- The blue middle layer of feathers on a toy bird's left wing. It lies on a teal layer and under a crimson one, and is sewn to the teal. Datum: the point near the shoulder from which all feathers run; u back, v up, in mm.
- Its lower edge follows (13, -104), (26, -107), (50, -113), (76, -122), (102, -106).
- The crimson layer's edge runs through (11, -98), (22, -98), (42, -103), (60, -112), (82, -128), (98, -118), (116, -106). Gaps between its locks reach up to 19 mm above that, and no seam may show through them.
- The teal layer's upper edge is straight, from (9, -89) to (68, -91).
- The edge should look like loose feathers, not a cut hem.
- It flaps twice a second and is pulled by children.
- 200,000 a year, at the lowest cost.

Only the lower edge shows, so that is where the shape goes. The rest is a plain strip for the seam. The upper edge is one straight cut, set 36 mm in from the hem at both ends. It stays hidden even behind the deepest gaps in the crimson layer. The seam must lie on the teal, whose upper edge in the brief is 21 mm lower at the front. The deepest gap there opens 10 mm above that, so the seam would show. The teal's designer is therefore asked to raise that edge to the blue's, from (9, -68) to (77, -80): 21 mm up at the front end, and 11 mm up and 9 mm further back at the rear end. The two are sewn together within 6 mm of this shared edge, which keeps the seam at least 3 mm above every gap.

The hem is cut into 17 narrow tips at a pitch of about 5 mm, all pointing away from the datum, so the layer follows the lie of the feathers. The tips end up to 4.2 mm short of the hem line and the partings between them run 6 to 11.4 mm in from it, in repeating but uneven steps. That breaks up the edge. Each parting has a 1.5 mm flat bottom instead of a sharp notch, where a tear would start.

The blank is flat 1 mm fur fabric, cut by a steel-rule die in one stroke. It needs no forming, as the layers beneath give it its shape.

CAD program (FreeCAD, mm):

```python
"""Covert fur left: the right one, mirrored. The datum lies at x 30, y 50; back is -x, up is y and the pile side faces z."""

import FreeCAD as App
import Part
from FreeCAD import Vector
from math import atan2, cos, degrees, hypot, radians, sin

FUR_T = 1
WISP_PITCH, TIP_W, PARTING_W = 5, 0.5, 1.5
WISP_SHORT, WISP_PARTING = (0, 5, 1, 7, 3, 0, 6), (15, 10, 19, 12, 16)  # how far tips and partings lie inside the hem, in turn
WING_WHORL = (-30, 50)  # the pile runs away from here
COVERT_HEM = [(-17, -54), (-4, -57), (20, -63), (46, -72), (72, -56)]
TIER_DEPTH = 36  # from the hem's ends to the upper edge, under the tier above
TIER_PILE = 0.6  # the blue and the teal pile are this much of the crimson's length


def polar(start, length, angle):
    return start[0] + length * cos(radians(angle)), start[1] + length * sin(radians(angle))


def fringe(hem, whorl, pile):
    """The tips of the wisps along a hem, and the partings between them; all point away from the whorl."""
    spokes = [(degrees(atan2(v - whorl[1], u - whorl[0])), hypot(u - whorl[0], v - whorl[1])) for u, v in hem]
    first, last = spokes[0][0], spokes[-1][0]
    steps, points = 2 * round(radians(abs(last - first)) * spokes[len(hem) // 2][1] / WISP_PITCH), []
    for k in range(steps + 1):
        angle = first + (last - first) * k / steps
        (a, near), (b, far) = min(zip(spokes, spokes[1:]), key=lambda pair: (angle - pair[0][0]) * (angle - pair[1][0]))
        inside = WISP_PARTING if k % 2 else WISP_SHORT
        point = polar(whorl, near + (far - near) * (angle - a) / (b - a) - pile * inside[k // 2 % len(inside)], angle)
        points += [polar(point, way * (PARTING_W if k % 2 else TIP_W) / 2, angle + 90) for way in (-1, 1)]
    return points


def fringed(hem, corners, whorl=WING_WHORL, pile=1):
    points = [Vector(u, v, 0) for u, v in fringe(hem, whorl, pile)] + corners
    return Part.Face(Part.makePolygon(points + points[:1]))


def flat(outline, thickness=FUR_T):
    return outline.extrude(Vector(0, 0, thickness))


def tier_outline(hem):
    return fringed(hem, [Vector(*end) + (Vector(*WING_WHORL) - Vector(*end)).normalize() * TIER_DEPTH for end in (hem[-1], hem[0])], pile=TIER_PILE)


def make_covert_fur_right():
    return flat(tier_outline(COVERT_HEM))


shape = make_covert_fur_right()

result = shape.mirror(Vector(0, 0, 0), Vector(1, 0, 0))
Part.show(result)
```
